Bags of up to 50 kg ride on rows of tines under a robot's gripper; please design the tine. Each one is held by two horizontal bars whose outer faces share one vertical plane. Every bar has an M8 thread for it, one 85 mm below the other. The upper thread, on that plane, is the datum.

The bag's underside lies about 190 mm below the datum. Its edge is 75 mm inside the plane, and the tine should reach at least 200 mm inside. Stop short of 250, because a second row comes from the other side. To pick up a bag, the tine passes between conveyor rollers with 40 mm clear between them.

Allow 170 N down, anywhere out to the tip. Paper and woven bags must not be cut. Tines get bent in use and are changed on site. Twenty sit on each gripper, and their mass comes off the payload. Yearly need: 8,000.

This is an L-shaped hook that should be light, smooth and quick to change. I bend it from 30 × 12 mm flat bar in 6061. The 30 mm width leaves 5 mm to the rollers on each side, and the long edges are rounded to 2 mm for the bags. All edges of the tip's end are rounded to 2 mm as well, because a tip cut off square has sharp edges that can cut a bag as the tine slides under it.

Aluminium makes it 0.40 kg. In steel it would be 1.2 kg, and twenty would cost the payload another 15 kg.

With 170 N at the tip, 222 mm from the upright leg's middle, the moment is 38 N m. The weakest section is at the lower screw hole: (30 − 9) × 12² / 6 = 504 mm³, so 75 MPa against a yield of about 240.

The bar is drilled, rounded at the tip, bent while soft to a 35 mm radius on its middle line, and then solution-treated, quenched and aged to T6. Two 9 mm holes, 85 mm apart, take M8 screws from outside, so one tine comes off without touching its neighbours.

The model, in FreeCAD:

```python
"""Tine. Hangs from its upper screw, at the origin, and points along -X, with Y up.

The origin lies in the middle of the tine's thickness, 6 mm outside the brief's datum.
"""

import math

import FreeCAD as App
import Part
from FreeCAD import Vector

CLEAR = {4: 4.5, 5: 5.5, 6: 6.6, 8: 9, 10: 11, 12: 13.5, 16: 17.5, 20: 22, 24: 26}
COMB_H = 30
COMB_LEVELS = (-174, -259)
TINE_W, TINE_T, TINE_EDGE, TINE_R, TINE_DOWN, TINE_IN = 30, 12, 2, 35, 214, 222


def rounded_rectangle(width, depth, r, y):
    """A wire at height y, with its width along X and its depth along Z."""
    x, z = width / 2, depth / 2
    m = r * (1 - math.sqrt(0.5))

    def line(a, b):
        return Part.LineSegment(Vector(a[0], y, a[1]), Vector(b[0], y, b[1])).toShape()

    def arc(a, b, c):
        return Part.Arc(Vector(a[0], y, a[1]), Vector(b[0], y, b[1]), Vector(c[0], y, c[1])).toShape()

    return Part.Wire([
        line((-x + r, -z), (x - r, -z)),
        arc((x - r, -z), (x - m, -z + m), (x, -z + r)),
        line((x, -z + r), (x, z - r)),
        arc((x, z - r), (x - m, z - m), (x - r, z)),
        line((x - r, z), (-x + r, z)),
        arc((-x + r, z), (-x + m, z - m), (-x, z - r)),
        line((-x, z - r), (-x, -z + r)),
        arc((-x, -z + r), (-x + m, -z + m), (-x + r, -z)),
    ])


TINE_TOP = COMB_H / 2
TINE_HOLES = (0, COMB_LEVELS[1] - COMB_LEVELS[0])

bottom = TINE_TOP - TINE_DOWN
bend_start = Vector(0, bottom + TINE_R, 0)
bend_end = Vector(-TINE_R, bottom, 0)
m = TINE_R * (1 - math.sqrt(0.5))
path = Part.Wire([
    Part.LineSegment(Vector(0, TINE_TOP, 0), bend_start).toShape(),
    Part.Arc(bend_start, Vector(-m, bottom + m, 0), bend_end).toShape(),
    Part.LineSegment(bend_end, Vector(-TINE_IN, bottom, 0)).toShape(),
])
profile = rounded_rectangle(TINE_T, TINE_W, TINE_EDGE, TINE_TOP)
tine = path.makePipeShell([profile], True, False).removeSplitter()

tip = [e for e in tine.Edges if e.CenterOfMass.x < -TINE_IN + 0.01]
tine = tine.makeFillet(TINE_EDGE - 0.01, tip)  # a hair under the long edges' radius, so that the corners close

for y in TINE_HOLES:
    tine = tine.cut(Part.makeCylinder(CLEAR[8] / 2, 2 * TINE_T, Vector(-TINE_T, y, 0), Vector(1, 0, 0)))

result = tine
Part.show(result)
```
